This body is screwed to a door leaf and holds an oil-filled cylinder whose piston turns an upright spindle. Positions count from the spindle's axis (minus towards the hinge), the door's face and mid-height.

- Four 5 mm countersunk wood screws with 10 mm heads, at ±81 along and ±9.5 in height.
- Piston 31.97 h5, axis 45 from the face; it seals by fit alone, with at most 0.06 play.
- End plugs M34 x 1.5, seated at ±71.5, with seals in 35 mm bores.
- Spindle 23 from the face. Its bearing nuts, M22 x 1, seat at ±19.7 in height; their 22.79 mm collars must line up.
- Two needles, M6 x 0.5 with 6.9 mm heads, entering from the hinge end, 21.5 from the face at ±7 in height. Each shuts on a 4.8 mm edge.
- Oil ways past the needles: upper, from the bore at −50.2 to the spindle's room; lower, from −57 to −40.
- Pressure up to 70 bar.
- 200,000 a year.

The shape is intricate and the volume high, so the body is die-cast in A380 with 1 degree of draft, and impregnated because it must hold oil. Pockets in the back keep the walls near 3 to 4 mm. The end wall around the needles' heads is 7 mm.

The wall that pressure loads most is 2.3 mm thick, beside a plug's seal: 7 x 17.5 / 2.3 = 53 MPa, which the alloy carries.

The cylinder is bored last, to 32 H6, because nothing else seals the piston. Both nuts' glands are finished in one set-up, so the bearings line up.

The oil ways are straight drillings. Three 2 mm ports are drilled from the back, and their mouths take pressed-in balls. The return passages are 4.5 mm; the upper one ends 62.8 mm deep, a long drill at 14 diameters. Each begins in a seat reamed to 4.8 mm, so that its needle meets a round edge. A 30 degree cone leads every seal into its bore, and staked lugs keep the needles in.

The part in CadQuery (millimetres):

```python
"""Body."""

import cadquery as cq
from math import radians, tan

BODY_L, BODY_H, BODY_D, DRAFT = 178, 41.5, 65, 1
BLOCK_L, BEVEL_D, FRONT_H = 146, 15, 23
FOOT_ROOT, FOOT_TIP, FOOT_R, EDGE_R = 12.5, 10.5, 3, 1
HOLES_L, HOLES_H, SCREW_HOLE = 162, 19, 5.5
BORE_Y, SPINDLE_Y = -45, -23
BORE = 32
WALL, SIDE_WALL, VALVE_WALL, POCKET_DRAFT, POCKET_R, SHALLOW, DEEP, SCREW_BOSS = 4, 3, 7, 3, 0.8, 7, 31, 11  # pockets in the back
LEAD_IN, LEAD_ANGLE = 1, 30  # the cone that leads each O-ring into its bore
LUG_W, LUG_T, LUG_REACH = 2, 0.8, 0.9  # three lugs, staked once the needle is in, keep each needle
PLUG_X = 71.5
PLUG_SPOT = 37.6
PLUG_M = 34
PLUG_PITCH = 1.5
PLUG_TAPPED = 13.5
PLUG_DRILLED = 16
PLUG_GLAND = 35
PLUG_GLAND_L = 3.6
NUT_Z = 19.7
NUT_SPOT = 29
NUT_M = 22
NUT_PITCH = 1
NUT_GLAND = 22.8
NUT_GLAND_L = 4.2
NUT_TAPPED = 10
VALVE_X, VALVE_Y, VALVE_Z, VALVE_BOSS_Y, VALVE_BOSS_W = -72.5, -21.5, 7, -13, 11
VALVE_BORE, VALVE_BORE_L, VALVE_M, VALVE_PITCH, VALVE_TAPPED, VALVE_SEAT, PASSAGE = 7, 8.5, 6, 0.5, 16.5, 24.5, 4.5
VALVE_SEAT_D, VALVE_SEAT_L = 4.8, 3  # the mouth of each return passage is reamed round, for its needle to meter and shut on
PORT = 2
PORT_L = 19
PORT_BALL_HOLE = 2.95
PORT_BALL_DEPTH = 4
SWEEP_X, SWEEP_PASSAGE = -50.2, 38.3  # the upper way drains to the spindle's room, until the piston covers this port with the door 8 degrees open
LATCH_X, OUTLET_X = -57, -40  # the lower way drains only while a notch in the piston's side is at the outlet, from 11 degrees of door opening to shut
SCREW_HEAD, SCREW_SUNK = 10, 0.2
POINT = tan(radians(31))  # a drill point's height for each mm of radius
FLARE = 2 * LEAD_IN * tan(radians(LEAD_ANGLE))
VALVES = [(VALVE_Z, SWEEP_PASSAGE), (-VALVE_Z, OUTLET_X + PORT / 2 - VALVE_X - VALVE_SEAT)]
PORTS = [(SWEEP_X, VALVE_Z), (LATCH_X, -VALVE_Z), (OUTLET_X, -VALVE_Z)]
FOOT_HOLES = [(x * HOLES_L / 2, z * HOLES_H / 2) for x in (1, -1) for z in (1, -1)]
FOOT_Y = -(FOOT_ROOT + FOOT_TIP) / 2


def turned(*outline):
    """A solid of revolution about z, from the (diameter, z) corners of its outline."""
    return (
        cq.Workplane("XZ")
        .polyline([(d / 2, z) for d, z in outline])
        .close()
        .revolve(360, (0, 0, 0), (0, 1, 0))
        .val()
    )


def drilled(d, depth):
    """A blind hole down from z = 0, with the drill's point."""
    return turned((0, 1), (d, 1), (d, -depth), (0, -depth - d / 2 * POINT))


def tapped(d, pitch, length, depth):
    """A blind thread down from z = 0, in its drilled hole."""
    return turned((0, 1), (d, 1), (d, -length), (d - pitch, -length), (d - pitch, -depth), (0, -depth - (d - pitch) / 2 * POINT))


def lugs(start, length, high=LUG_T):
    """Three blocks round z, from radius start outward and up from z = -LUG_T: staked lugs, or the dents behind them."""
    blocks = (
        cq.Workplane("XY", origin=(0, 0, -LUG_T))
        .polarArray(start + length / 2, 90, 360, 3)
        .box(length, LUG_W, high, centered=(True, True, False), combine=False)
    )
    return cq.Compound.makeCompound(blocks.vals())


def drafted(workplane, length, height, depth, draft):
    """A plate with round corners, narrowing by its draft over its depth."""
    inset = abs(depth) * tan(radians(draft))
    base = cq.Sketch().rect(length, height).vertices().fillet(FOOT_R)
    end = cq.Sketch().rect(length - 2 * inset, height - 2 * inset).vertices().fillet(FOOT_R - inset)
    return workplane.placeSketch(base, end.moved(cq.Location((0, 0, depth)))).loft(ruled=True)


def make_block():
    """The outside of the body, drafted from its back."""
    lean = tan(radians(DRAFT))
    block = drafted(cq.Workplane("XZ"), BODY_L, BODY_H, BODY_D, DRAFT)

    # the block and its feet, from above
    half = [(BODY_L / 2, 0), (BODY_L / 2, -FOOT_TIP), (BLOCK_L / 2 - FOOT_ROOT * lean, -FOOT_ROOT), (BLOCK_L / 2 - BODY_D * lean, -BODY_D)]
    outline = (
        cq.Workplane("XY", origin=(0, 0, -BODY_H))
        .polyline(half[::-1] + [(-x, y) for x, y in half])
        .close()
        .extrude(2 * BODY_H)
        .edges(cq.selectors.BoxSelector((-BODY_L, -FOOT_ROOT - 0.1, -1), (BODY_L, -FOOT_ROOT + 0.1, 1)))
        .fillet(1.5 * EDGE_R)
    )
    block = block.intersect(outline)

    for s in (1, -1):  # the two bevels
        bevel = (
            cq.Workplane("YZ", origin=(-BODY_L, 0, 0))
            .polyline([(-BODY_D, s * FRONT_H / 2), (BEVEL_D - BODY_D, s * (BODY_H / 2 - (BODY_D - BEVEL_D) * lean)), (BEVEL_D - BODY_D, s * BODY_H), (-BODY_D, s * BODY_H)])
            .close()
            .extrude(2 * BODY_L)
        )
        block = block.cut(bevel)
    return block.edges().filter(lambda e: e.BoundingBox().ymax < -1).fillet(EDGE_R)


def make_casting():
    """The body as the die leaves it, but for its cored holes."""
    slope = tan(radians(POCKET_DRAFT))

    # keep the walls even; the end wall that holds the valves' heads is thicker
    pockets = drafted(
        cq.Workplane("XZ", origin=((VALVE_WALL - WALL) / 2, 0, 0)),
        BLOCK_L - WALL - VALVE_WALL, BODY_H - 2 * SIDE_WALL, DEEP, POCKET_DRAFT,
    )
    pockets = pockets.union(drafted(cq.Workplane("XZ"), BODY_L - 2 * WALL, BODY_H - 2 * SIDE_WALL, SHALLOW, POCKET_DRAFT))

    for x, z in FOOT_HOLES:  # bosses for the screws, tied to the end walls
        inset = SHALLOW * slope
        boss = (
            cq.Workplane("XZ", origin=(x + (WALL if x > 0 else -WALL), -SHALLOW, z))
            .slot2D(2 * WALL + SCREW_BOSS, SCREW_BOSS)
            .workplane(offset=-SHALLOW)
            .slot2D(2 * WALL + SCREW_BOSS - 2 * inset, SCREW_BOSS - 2 * inset)
            .loft(ruled=True)
        )
        pockets = pockets.cut(boss)

    # the cylinder's wall
    pockets = pockets.cut(cq.Workplane("ZY", origin=(BODY_L / 2, BORE_Y, 0)).circle(BORE / 2 + WALL).extrude(BODY_L))

    # the spindle's housing
    foot = NUT_M / 2 + WALL
    high = DEEP + SPINDLE_Y + NUT_M / 2 + WALL - 1
    top = foot - high * slope
    housing = (
        cq.Workplane("XY", origin=(0, -DEEP, -BODY_H))
        .polyline([(-foot, 0), (foot, 0), (top, high), (-top, high)])
        .close()
        .extrude(2 * BODY_H)
        .edges("|Z")
        .edges(">Y")
        .fillet(NUT_M / 2 + WALL - 1)
    )
    pockets = pockets.cut(housing)

    # a boss for each needle; the latch valve's runs on past its outlet
    for z, length in ((VALVE_Z, VALVE_SEAT + WALL), (-VALVE_Z, OUTLET_X - VALVE_X + VALVE_BOSS_W / 2)):
        boss = drafted(cq.Workplane("XZ", origin=(VALVE_X, -DEEP, z)), 2 * length, VALVE_BOSS_W, -DEEP - VALVE_BOSS_Y, POCKET_DRAFT)
        pockets = pockets.cut(boss)

    # a rib for the sweep's passage
    r = (PASSAGE + WALL) / 2
    low = -DEEP - VALVE_Y
    rib = (
        cq.Workplane("YZ", origin=(0, VALVE_Y, VALVE_Z))
        .moveTo(0, -r)
        .threePointArc((r, 0), (0, r))
        .lineTo(low, r - low * slope)
        .lineTo(low, -(r - low * slope))
        .close()
        .extrude(VALVE_X)
    )
    pockets = pockets.cut(rib)
    pockets = pockets.edges().filter(lambda e: e.BoundingBox().ymin < -0.1).fillet(POCKET_R)

    return make_block().cut(pockets)


staked = True

body = make_casting()

# the cylinder and its plug seats
core = PLUG_M - PLUG_PITCH
seat = turned((0, 2), (PLUG_SPOT, 2), (PLUG_SPOT, 0), (PLUG_GLAND + FLARE, 0), (PLUG_GLAND, -LEAD_IN), (PLUG_GLAND, -PLUG_GLAND_L), (PLUG_M, -PLUG_GLAND_L),
              (PLUG_M, -PLUG_TAPPED), (core, -PLUG_TAPPED), (core, -PLUG_DRILLED), (BORE, -PLUG_DRILLED), (BORE, -PLUG_X), (0, -PLUG_X))
for s in (1, -1):
    body = body.cut(seat.moved(cq.Location((s * PLUG_X, BORE_Y, 0), (0, s * 90, 0))))

# the cross bore
core = NUT_M - NUT_PITCH
seat = turned((0, 2), (NUT_SPOT, 2), (NUT_SPOT, 0), (NUT_GLAND + FLARE, 0), (NUT_GLAND, -LEAD_IN), (NUT_GLAND, -NUT_GLAND_L), (NUT_M, -NUT_GLAND_L),
              (NUT_M, -NUT_TAPPED), (core, -NUT_TAPPED), (core, -NUT_Z), (0, -NUT_Z))
for s in (1, -1):
    body = body.cut(seat.moved(cq.Location((0, SPINDLE_Y, s * NUT_Z), (90 - s * 90, 0, 0))))

for z, passage in VALVES:  # seal bore, thread, seat and return passage
    place = cq.Location((VALVE_X, VALVE_Y, z), (0, -90, 0))
    for tool in (
        turned((0, LEAD_IN), (VALVE_BORE + 2 * FLARE, LEAD_IN), (VALVE_BORE, -LEAD_IN), (0, -LEAD_IN)),
        drilled(VALVE_BORE, VALVE_BORE_L),
        tapped(VALVE_M, VALVE_PITCH, VALVE_TAPPED, VALVE_SEAT),
        drilled(VALVE_SEAT_D, VALVE_SEAT + VALVE_SEAT_L),
        drilled(PASSAGE, VALVE_SEAT + passage),
    ):
        body = body.cut(tool.moved(place))
    if staked:
        body = body.union(lugs(VALVE_BORE / 2 - LUG_REACH, 2 * LUG_REACH).moved(place))
        body = body.cut(lugs(VALVE_BORE / 2 + LUG_REACH, LUG_REACH, 2 * LUG_T).moved(place))

for x, z in PORTS:  # the port, drilled from the back and shut by a ball
    place = cq.Location((x, VALVE_BOSS_Y, z), (-90, 0, 0))
    body = body.cut(drilled(PORT_BALL_HOLE, PORT_BALL_DEPTH).moved(place))
    body = body.cut(drilled(PORT, PORT_L).moved(place))

screw = turned((0, 3), (SCREW_HEAD + 6, 3), (SCREW_HOLE, (SCREW_HOLE - SCREW_HEAD) / 2), (SCREW_HOLE, -FOOT_ROOT), (0, -FOOT_ROOT))
for x, z in FOOT_HOLES:
    body = body.cut(screw.moved(cq.Location((x, FOOT_Y + SCREW_SUNK, z), (90, 0, 0))))

result = body
```
